- Job: stop oil at 20 MPa from creeping inward between the end face of a rotary actuator's hub and the fixed cover, toward the shaft's bearing.
- Needed: 40 a year.
- Datum: the cover's flat inner face. The hub's end runs 0.04 mm in front of it.
- The cover has a ring groove in that face, 29 mm inside and 33 mm outside diameter, 2.7 mm deep, with a wall on both sides.
- An O-ring of 29.5 x 1.5 mm lies at the bottom of the groove and is to be squeezed by about a sixth.
- The hub is 33 mm across, of polished steel, and swings up to 120° at 60° a second in hydraulic oil.

An O-ring running straight on the hub would be dragged round and nibbled at the gap. A harder ring on top of it takes the sliding, and the O-ring only pushes.

From groove floor to hub there are 2.7 + 0.04 = 2.74 mm. An O-ring squeezed by a sixth fills about 1.24 mm, so the ring is 1.5 mm high.

It measures 29.04 mm inside and 32.96 mm outside. That is 0.02 mm of play at each wall, enough to let it follow the hub's face.

The material is bronze-filled PTFE, which slides easily and resists creeping into the gap. The ring is turned, bored and parted from bar in one chucking. The side that was faced, not the parted one, goes against the hub. The section is a plain rectangle, so there is nothing else to cut.

The part in CadQuery (millimetres):

```python
"""Hub seal. Its side on the O-ring is z = 0, which lies 1.46 mm below the cover's inner face; +z points to the hub."""

import cadquery as cq

HUB_R = 16.5

SEAL_CAP = 1.5
SEAL_PLAY = 0.04
HUB_SEAL = 2

result = (
    cq.Workplane("XY")
    .circle(HUB_R - SEAL_PLAY / 2)
    .circle(HUB_R - HUB_SEAL + SEAL_PLAY / 2)
    .extrude(SEAL_CAP)
)
```
